The operator's controls sit on this panel, on the 23° front slope of a wheeled laser welder's hood, in dusty workshops where water may be spilled; 400 are needed a year. From the panel's centre, with u to the right and v up the slope, it carries a 0.6 kg touch panel at u = -60, v = 0, with a body of 191 x 137 mm behind a front of 203 x 149, and three 22 mm devices at u = 150: emergency stop at v = 58, key switch at 0 and start button at -58, each with a 3 mm wide key at its top. The hood offers a flat of 417 x 225 mm, with an opening of 356 x 160 and M4 nuts at 380 x 180, and the panel must take its earth from the hood and come off with its devices in place.

A flat plate is enough, as the hood supports it all round. I cut it by laser from 1.5 mm DC01 and powder coat it, with the four screw seats masked so that the screws earth it.

At 400 x 200 mm it overlaps the opening by 22 mm at the sides and 20 mm above and below. That puts the screws on the hood's metal, 10 mm inside the plate's edge, and lets everything behind the plate pass out through the opening.

The window is 192 x 138, which leaves the touch panel's body 0.5 mm a side; its front hides the edge by 5.5 mm. The device holes are 22.5 mm with a 3.4 mm keyway at the top, so a turned key or a twisted stop button can't rotate its body. The stop lies 51 mm from the nearest screw, where the plate gives less than at its middle when it is struck.

The joint has no gasket, so the overlap must be tested with water.

The model, in build123d:

```python
"""Console."""

from build123d import *

WALL = 1.5
CLEAR = {2.5: 2.9, 3: 3.4, 4: 4.5, 5: 5.5, 6: 6.6}
DEVICE_HOLE, DEVICE_KEYWAY = 22.5, (3.4, 24.3)  # 22 mm panel devices, IEC 60947-5-1
CONSOLE = (400, 200)
CONSOLE_HOLES = (380, 180)
DISPLAY_CUTOUT = (192, 138)
DISPLAY_AT = (-60, 0)
STOP_AT, KEY_AT, START_AT = [(150, v) for v in (58, 0, -58)]
CUT = Mode.SUBTRACT


def corners(pitch, at=(0, 0)):
    return [(at[0] + i * pitch[0] / 2, at[1] + j * pitch[1] / 2) for i, j in ((-1, -1), (1, -1), (1, 1), (-1, 1))]


def pad(size, span, at=((0, 0),), r=0, on=Plane.XY, mode=Mode.ADD):
    """Rectangles with corner radius r, between two heights over a plane."""
    with BuildSketch(on.offset(span[0])) as sketch:
        with Locations(*at):
            RectangleRounded(size[0], size[1], r) if r else Rectangle(size[0], size[1])
    extrude(sketch.sketch, span[1] - span[0], dir=on.z_dir, mode=mode)


def boss(d, span, at=((0, 0),), on=Plane.XY, mode=Mode.ADD):
    with BuildSketch(on.offset(span[0])) as sketch:
        with Locations(*at):
            Circle(d / 2)
    extrude(sketch.sketch, span[1] - span[0], dir=on.z_dir, mode=mode)


def bore(d, span, at=((0, 0),), on=Plane.XY):
    boss(d, span, at, on, CUT)


def pierce(d, at, on=Plane.XY):
    """Round holes through the sheet that lies at a plane."""
    bore(d, (-3, 3), at, on)


def window(size, at, r=1, on=Plane.XY):
    pad(size, (-3, 3), at, r, on, CUT)


with BuildPart() as piece:
    pad(CONSOLE, (-WALL, 0), r=5)
    window(DISPLAY_CUTOUT, [DISPLAY_AT], 0.5)
    pierce(DEVICE_HOLE, [STOP_AT, KEY_AT, START_AT])
    window((DEVICE_KEYWAY[0], 6), [(u, v + DEVICE_KEYWAY[1] - DEVICE_HOLE / 2 - 3) for u, v in (STOP_AT, KEY_AT, START_AT)], 0.5)
    pierce(CLEAR[4], corners(CONSOLE_HOLES))

result = piece.part
```
